- Output shaft of a geared elbow drive: three planets drive it, and it turns a lever. Peak torque 42 N m, 3°/s.
- Heights along the axis, from the middle of the worm wheel:
  - angle sensor, 6 mm hollow shaft with a flat 2 mm off centre: -20.5 to -15
  - ball bearing 9 x 26 x 8: -13.5 to -5.5
  - sun gear, running free on this shaft in a 10.02 mm bush: -4.1 to 8.5. It needs 0.2 mm of float in all, between a collar below and a 1 mm washer above. Over the washer the sun has a 15.5 mm recess, up to 14.6
  - planets on 5 mm pins, 21 mm radius: 9.3 to 14.8
  - ball bearing 50 x 62 x 6, inner ring 53.5 outside: 15.55 to 21.55
  - lever, bore 20.02, with a 5 mm cross pin at 30.27: 25.5 to 35
- Greased, closed housing. 200 a year.

Everything sits on one axis, so I make planet carrier and shaft in one piece, turned from quenched and tempered 42CrMo4. That saves a joint that would have to carry 42 N m.

The big bearing's 50 mm seat is itself the carrier. Three holes on a 21 mm radius go through its 6.65 mm thickness, and the planet pins are pressed in. Each bears 42 / 0.021 / 3 = 667 N. A thin lip, 53 mm across, stops the bearing on its inner ring only.

Behind it the shaft steps down to 15 mm and then to a 9.96 mm journal for the sun. The shoulders at -4.2 and 9.6 hold collar and washer, and leave the sun its 0.2 mm. A 9 mm journal and a 6 mm stub with a flat follow.

In front, 20 mm takes the lever. The cross pin presses on its hole with at most 6 x 42,000 / (5 x 20²) = 126 MPa. Seats and sun journal are ground in one holding, so they run true to each other.

The model, in build123d:

```python
"""Elbow shaft. Its flange carries the planets. The sun turns on its tail, whose shoulder takes the thrust collar and the rear bearing, and so sets the sun's float."""

import math
from typing import NamedTuple
from build123d import *

MODULE = 1
FACE_W = 8
SUN_TEETH, PLANET_TEETH, PLANETS = 25, 17, 3  # the elbow's second stage
PLANET_R = MODULE * (SUN_TEETH + PLANET_TEETH) / 2
DECK = 9.2
ANNULUS_T = 6.35
PLANET_W = 5.5
PLANET_PIN_D = 5
ELBOW_BEARING = (50, 62, 6, 53.5)
REAR_BEARING = (9, 26, 8, 14.4)
ELBOW_BEARING_Z = DECK + ANNULUS_T
REAR_BEARING_Z = -13.5
SHAFT_D = 20
SHAFT_END = 34.5
TAIL_ROOT_D = 15
SUN_BUSH_Z = -3.8
SUN_BUSH_L = 12
SUN_JOURNAL = 9.96
SUN_FLOAT = 0.1
THRUST_T = 1
POT_T = 5.5
POT_BORE = 6
POT_FLAT = 2
CARRIER_T = 22
LID_T = 4
OUTPUT_Z, OUTPUT_T = 25.5, 9.53  # the lever's underside and thickness
OUTPUT_PIN_Z = OUTPUT_Z + OUTPUT_T / 2
JOURNAL_GRIP = 0.01
DOWN = (0, 0, -1)
ON_FLOOR = (Align.CENTER, Align.CENTER, Align.MIN)
PITCH = {3: 0.5, 4: 0.7, 5: 0.8, 6: 1, 8: 1.25, 10: 1.5, 12: 1.75}


class Bore(NamedTuple):
    """A hole of diameter d that starts at a point and goes one way: "drill", "ream" or "tap"."""
    d: float
    at: tuple
    way: tuple
    depth: float
    kind: str = "drill"
    sink: float = 0
    pitch: float = 0
    blind: bool = False

    @property
    def lead(self):
        return self.pitch or PITCH[self.d]

    @property
    def core(self):
        return round(self.d - self.lead + 0.01, 1)

    @property
    def core_depth(self):
        return self.depth + 3 * self.lead * self.blind


def drill(*bores):
    for b in bores:
        with Locations(Plane(b.at, z_dir=b.way)):
            Cylinder(b.d / 2, b.depth, align=ON_FLOOR, mode=Mode.SUBTRACT)
            if b.kind == "tap" and b.blind:
                Cylinder(b.core / 2, b.core_depth, align=ON_FLOOR, mode=Mode.SUBTRACT)
            if b.sink:
                Cone(b.sink / 2, 0, b.sink / 2, align=ON_FLOOR, mode=Mode.SUBTRACT)


def polar(r, angle):
    return r * math.cos(math.radians(angle)), r * math.sin(math.radians(angle))


def outline(*corners, plane=Plane.XY):
    """A face through corners (x, y), (x, y, radius) or (x, y, -chamfer)."""
    face = Face(Wire.make_polygon([c[:2] for c in corners]))
    for x, y, size in (c for c in corners if len(c) > 2):
        corner = [face.vertices().sort_by_distance((x, y, 0))[0]]
        face = face.fillet_2d(size, corner) if size > 0 else face.chamfer_2d(-size, -size, corner)
    return plane * (face if face.normal_at().Z > 0 else -face)


def turn(*corners):
    """Revolves the half section (r, z) about z."""
    revolve(outline(*corners, plane=Plane.XZ), Axis.Z)


def block(x, y, z, mode=Mode.ADD):
    with Locations((x[0], y[0], z[0])):
        Box(x[1] - x[0], y[1] - y[0], z[1] - z[0], align=Align.MIN, mode=mode)


def across(width):
    return -width / 2, width / 2


HALF_T = CARRIER_T / 2
LID_BACK = -HALF_T - LID_T
SHAFT_PIN_HOLE = Bore(5, (SHAFT_D / 2, 0, OUTPUT_PIN_Z), (-1, 0, 0), SHAFT_D)
WHEEL_BACK = -FACE_W / 2
ELBOW_JOURNAL = ELBOW_BEARING[0] + JOURNAL_GRIP
REAR_JOURNAL = REAR_BEARING[0] + JOURNAL_GRIP / 2
PLANET_Z, ELBOW_BEARING_TO = DECK + 0.1, ELBOW_BEARING_Z + ELBOW_BEARING[2]
STAGE_TOP = PLANET_Z + PLANET_W
SUN_BACK = WHEEL_BACK - 0.1
SUN_STEP = SUN_BUSH_Z + SUN_BUSH_L + 0.3
SPIDER_Z, REAR_SHOULDER_Z, TAIL_ROOT_Z = STAGE_TOP + 0.1, SUN_BACK - SUN_FLOAT, SUN_STEP + SUN_FLOAT + THRUST_T
PLANET_ANGLES = [360 / PLANETS * k for k in range(PLANETS)]
PLANET_PIN_HOLES = [Bore(PLANET_PIN_D - 0.02, (*polar(PLANET_R, a), ELBOW_BEARING_TO), DOWN, ELBOW_BEARING_TO - SPIDER_Z, "ream") for a in PLANET_ANGLES]


def shaft_tail(journal):
    """The half section from the potentiometer's stub to the rear journal."""
    return (0, LID_BACK - POT_T), (POT_BORE / 2, LID_BACK - POT_T, -0.4), (POT_BORE / 2, REAR_BEARING_Z), (journal / 2, REAR_BEARING_Z, -0.4)


def pot_flat():
    block((POT_FLAT, POT_BORE), across(POT_BORE), (LID_BACK - POT_T, LID_BACK + 0.5), Mode.SUBTRACT)


tail, root, seat, lip = SUN_JOURNAL / 2, TAIL_ROOT_D / 2, ELBOW_JOURNAL / 2, ELBOW_BEARING[3] / 2 - 0.25
with BuildPart() as shaft:
    turn(*shaft_tail(REAR_JOURNAL), (REAR_JOURNAL / 2, REAR_SHOULDER_Z), (tail, REAR_SHOULDER_Z), (tail, TAIL_ROOT_Z), (root, TAIL_ROOT_Z), (root, SPIDER_Z), (lip, SPIDER_Z),
         (lip, ELBOW_BEARING_Z), (seat, ELBOW_BEARING_Z), (seat, ELBOW_BEARING_TO, -0.4), (SHAFT_D / 2, ELBOW_BEARING_TO), (SHAFT_D / 2, SHAFT_END, -0.5), (0, SHAFT_END))
    pot_flat()
    drill(SHAFT_PIN_HOLE, *PLANET_PIN_HOLES)

result = shaft.part
```
